The housing of a small air gripper that holds a sprue. Datum: the piston axis at the rear face; x across, y up, z forward.

- Rear plate: M4 screws at (11.5, 4) and (−11.5, −4); 3 mm dowels at (±5, 0), 3.5 mm proud.
- Piston: 15.9 mm with a 2 mm cord O-ring, stroke 3.5 mm, stopping on the bore's floor at z 7.
- Plug: 15.94 mm with an O-ring, its inner face at z 26; 18.3 mm flange from z 33.1.
- Two levers, 7 mm thick, on 3 mm pins at x ±10.5, z 40.5; 57 N per pin.
- Guide head on the front face, z 44: M2.5 at (±14.2, ±9), 2.5 mm dowels at (6.5, 10) and (−6.5, −10).
- Air: 0.5 MPa, two M5 fittings and a 4 mm wide switch on one side.
- A cylinder lies 17 mm above the axis.
- Ten a year.

Bore, pins, ports and threads enter from four directions, so the body is milled from solid aluminium 6061-T6 . It is 34 × 25 × 44 mm, and its top clears the cylinder by 4.5 mm.

The 16 mm bore leaves 4.5 mm of wall above and below. It opens to 18.5 mm for the front 11 mm, which seats the plug's flange. Both O-rings enter over a 20° ramp, and a ramped relief at the front port keeps its edge from cutting the piston's ring.

A slot 7.2 mm wide and 9.5 mm deep crosses the front for the levers. Their pins press into 2.98 mm holes on both sides of it, so each pin is held at both ends.

The M5 ports sit 6 mm above and below the axis, which leaves the middle of that side for the 4.1 mm switch groove. Drillings of 1.5 mm lead on into the bore.

The model, in build123d:

```python
"""Small body."""

import math
from types import SimpleNamespace
from build123d import *

PITCH = {2: 0.4, 2.5: 0.45, 3: 0.5, 4: 0.7, 5: 0.8, 6: 1, 16: 1.5}
TAP_DRILL = {2: 1.6, 2.5: 2.05, 3: 2.5, 4: 3.3, 5: 4.2, 6: 5}
RUN_OUT = 2.5  # pitches of drilled hole under a blind thread
POINT = 140  # angle of the drills' points
LEAD_IN = 0.3
TIGHT, EASY = -0.02, 0.02  # reamed holes that hold a dowel, or slip over it
RAMP_L, RAMP_ANGLE = 1.5, 20  # lead-in for an O-ring: its mouth is wider than the fitted ring
RAMP_SLOPE = math.tan(math.radians(RAMP_ANGLE))
LARGE = SimpleNamespace(name="Large", length=53, width=42, height=28, guide_t=10, guide_w=50, plate_h=20, ports=((6, 9.5), (-6, 25.5)), jaw_h=10, finger=(0, 8), jaw_l=28.5,
                        bore=20, mouth=22.5, magnet=18, travel=5, hub=11, floor=8, mount=14, guide_screw=(16, 10.5), guide_pin=(7, 11.5), foot=(-7.5, 11.5), flange=15, jaw_screws=(16.5, 24.5))
SMALL = SimpleNamespace(name="Small", length=44, width=34, height=25, guide_t=9, guide_w=40, plate_h=16, ports=((6, 8.5), (-6, 22.5)), jaw_h=8, finger=(-2, 3), jaw_l=24.5,
                        bore=16, mouth=18.5, magnet=14, travel=4, hub=5, floor=7, mount=11.5, guide_screw=(14.2, 9), guide_pin=(6.5, 10), foot=(-8.5, 7), flange=12.5, jaw_screws=(14, 21))
PIVOT_D = 3
PIVOT_Y = 10.5
PIVOT_BACK = 3.5
LEVER_SLOT, LEVER_SLOT_DEPTH = 7.2, 9.5
SIDE_HOLE = SimpleNamespace(d=4, x=15.5, z=31)  # spare fixing holes in the large body, set clear of the port
MOUTH_DEPTH = 11
PORT_RELIEF = 2
PORT_TAP, ORIFICE, SWITCH_TAP = 5, 1.5, 4  # M5 air ports
MOUNT_TAP, MOUNT_SKEW, MOUNT_PIN, MOUNT_PIN_X, MOUNT_PIN_DEPTH = 9, 4, 3, 5, 4
GUIDE_TAP, GUIDE_PIN, GUIDE_PIN_DEPTH = 6.5, 2.5, 3
SENSOR_GROOVE = (4.1, 2)
SENSOR_Z = 6.5
UP = (Align.CENTER, Align.CENTER, Align.MIN)
DOWN = (Align.CENTER, Align.CENTER, Align.MAX)
CUT = Mode.SUBTRACT
SIDES = (-1, 1)


def facing(point, way):
    """A place on a face whose z points out of the metal."""
    return Plane(origin=point, z_dir=way).location


def lead_in(d):
    Cone(d / 2, d / 2 + LEAD_IN, LEAD_IN, align=DOWN, mode=CUT)


def through(d, depth):
    Cylinder(d / 2, depth, align=DOWN, mode=CUT)


def drilled(d, depth):
    through(d, depth)
    with Locations((0, 0, -depth)):
        Cone(0, d / 2, d / 2 / math.tan(math.radians(POINT / 2)), align=DOWN, mode=CUT)


def tapped(m, depth):
    drilled(TAP_DRILL[m], depth + RUN_OUT * PITCH[m])
    through(m, depth)


def dowel_hole(d, depth):
    drilled(round(d, 1) - 0.1, depth + 0.7)
    through(d, depth)
    lead_in(d)


def box_between(x, y, z, mode=Mode.ADD):
    with Locations((sum(x) / 2, sum(y) / 2, sum(z) / 2)):
        Box(abs(x[1] - x[0]), abs(y[1] - y[0]), abs(z[1] - z[0]), mode=mode)


def both(size):
    return -size / 2, size / 2


def corners(x, y):
    return [(a * x, b * y) for a, b in ((-1, -1), (1, -1), (1, 1), (-1, 1))]


def mount_screws(g):
    return [(s * g.mount, s * MOUNT_SKEW) for s in SIDES]


def guide_pins(g):
    return [(s * g.guide_pin[0], s * g.guide_pin[1]) for s in SIDES]


def orifice_depth(g):
    return g.width / 2 - g.bore / 4


def bore_profile(g):
    """Radius and height, from the mouth to the floor: the ramp for both O-rings, then the relief at the front port."""
    r, wide, step = g.bore / 2, g.bore / 2 + RAMP_L * RAMP_SLOPE, g.length - MOUTH_DEPTH
    low, high = (g.ports[1][1] + z for z in both(PORT_RELIEF))
    return [(g.mouth / 2 + LEAD_IN, g.length), (g.mouth / 2, g.length - LEAD_IN), (g.mouth / 2, step), (wide, step), (r, step - RAMP_L),
            (r, high + RAMP_L), (wide, high), (wide, low), (r, low - RAMP_L), (r, g.floor)]


def side_holes(g):
    return [(s * SIDE_HOLE.x, g.height / 2, SIDE_HOLE.z) for s in SIDES]


g = SMALL

with BuildPart() as body:
    Box(g.width, g.height, g.length, align=UP)
    with BuildSketch(Plane.XZ):
        Polygon((0, g.floor), *bore_profile(g)[::-1], (0, g.length), align=None)
    revolve(axis=Axis.Z, mode=CUT)
    if g is LARGE:
        with Locations(*[facing(place, (0, 1, 0)) for place in side_holes(g)]):
            through(SIDE_HOLE.d, g.height)
    box_between(both(g.width), both(LEVER_SLOT), (g.length - LEVER_SLOT_DEPTH, g.length), CUT)
    box_between((-g.width / 2, SENSOR_GROOVE[1] - g.width / 2), both(SENSOR_GROOVE[0]), (0, g.length), CUT)
    with Locations(*[facing((s * PIVOT_Y, g.height / 2, g.length - PIVOT_BACK), (0, 1, 0)) for s in SIDES]):
        through(PIVOT_D + TIGHT, g.height)
        lead_in(PIVOT_D + TIGHT)
    with Locations(*[facing((-g.width / 2, y, z), (-1, 0, 0)) for y, z in g.ports]):
        tapped(5, PORT_TAP)
        drilled(ORIFICE, orifice_depth(g))
    with Locations(facing((SENSOR_GROOVE[1] - g.width / 2, 0, SENSOR_Z), (-1, 0, 0))):
        tapped(2, SWITCH_TAP)
    with Locations(*[(x, y, g.length) for x, y in corners(*g.guide_screw)]):
        tapped(2.5, GUIDE_TAP)
    with Locations(*[(x, y, g.length) for x, y in guide_pins(g)]):
        dowel_hole(GUIDE_PIN + TIGHT, GUIDE_PIN_DEPTH + 0.5)
    with Locations(*[facing((x, y, 0), (0, 0, -1)) for x, y in mount_screws(g)]):
        tapped(4, MOUNT_TAP)
    with Locations(*[facing((s * MOUNT_PIN_X, 0, 0), (0, 0, -1)) for s in SIDES]):
        dowel_hole(MOUNT_PIN + EASY, MOUNT_PIN_DEPTH)

result = body.part
```
